Inside a motor's earthed metal conduit box, three terminals side by side join the supply to the motor's leads. By moving leads between them the installer sets 115 or 230 V and the direction of rotation. Design the board that carries them.

Each terminal clamps up to four ring lugs, 0.8 mm thick, under an M4 × 8 brass screw with an 8 mm head. At 115 V the board passes about 6.4 A (two winding halves of 3.2 A), and several times that for a moment at each start. Lugs must not swing round and touch their neighbours, and the threads must survive rewiring.

The board rests on two posts, 56 mm apart, each with an M3 tapped hole. Midway between them, an earthed screw head lies 3.5 mm below the posts' tops. The room is 69 mm long between the box's walls, 22 mm wide, and 32 mm high above the posts.

Annual quantity: 20,000.

The board has to insulate, resist fire if a terminal overheats, and hold metal threads. I mould it in flame-retardant PBT with 30% glass. As a thermoplastic it lets knurled M4 inserts be set in hot, so screws can be undone often without wearing a plastic thread.

The base is 14 × 65 mm and 3 mm thick, with two 3.4 mm holes for the M3 screws. Three round poles at 16 mm pitch rise to 8 mm above the underside. That height keeps the whole of an 8 mm screw within the board even with no lug under its head. On lower poles its tip would stick out toward the earthed screw head below.

The 5 mm insert holes leave 2.3 mm of wall in each pole.

Barriers 1.8 mm thick stand between the poles and outside the end ones. They rise 4 mm above the poles, and four lugs stack to 3.2 mm, so even the top lug can't swing across to the next terminal.

The part in build123d (millimetres):

```python
"""Terminal board."""

from math import radians, tan
from build123d import *

M4 = (4, 0.7, 3.3)
BOARD_T = 3
STRIP_SCREWS = ((0, -28), (0, 28))
POLE_PITCH = 16
POLE_H = 8


def outline(*corners):
    """A face through corners (x, y); a third number rounds that corner."""
    face = Face(Wire.make_polygon([c[:2] for c in corners]))
    for x, y, radius in (c for c in corners if len(c) == 3):
        face = face.fillet_2d(radius, [face.vertices().sort_by_distance((x, y, 0))[0]])
    return face if face.normal_at().Z > 0 else -face


def plate(length, width, corner):
    return [(x * length / 2, y * width / 2, corner) for x, y in ((-1, -1), (1, -1), (1, 1), (-1, 1))]


def level(z):
    """Picks the edges that lie at that height."""
    return lambda edge: all(abs((edge @ t).Z - z) < 0.001 for t in (0, 0.5, 1))


def post(radius, height, draft=2, mode=Mode.ADD):
    """A drafted boss that hangs under each place, where it has that radius."""
    Cone(radius + height * tan(radians(draft)), radius, height, align=(Align.CENTER, Align.CENTER, Align.MAX), mode=mode)


POLES = [Pos(0, k * POLE_PITCH, POLE_H) for k in (-1, 0, 1)]

with BuildPart() as board:
    extrude(outline(*plate(14, 4 * POLE_PITCH + 1, 2)), BOARD_T, taper=1)
    with BuildSketch(Plane.XY.offset(BOARD_T)):  # barriers
        with Locations(*[(0, k * POLE_PITCH) for k in (-1.45, -0.5, 0.5, 1.45)]):
            Rectangle(11, 1.8)
    extrude(amount=POLE_H + 1, taper=1)
    with Locations(*POLES):
        post(4.8, POLE_H - BOARD_T, 1)
        Hole(M4[0] / 2 + 0.5)
    fillet([edge for face in board.faces() for wire in face.inner_wires() for edge in wire.edges().filter_by(level(BOARD_T))], 0.5)
    with Locations(*STRIP_SCREWS):
        Hole(1.7)

result = board.part
```
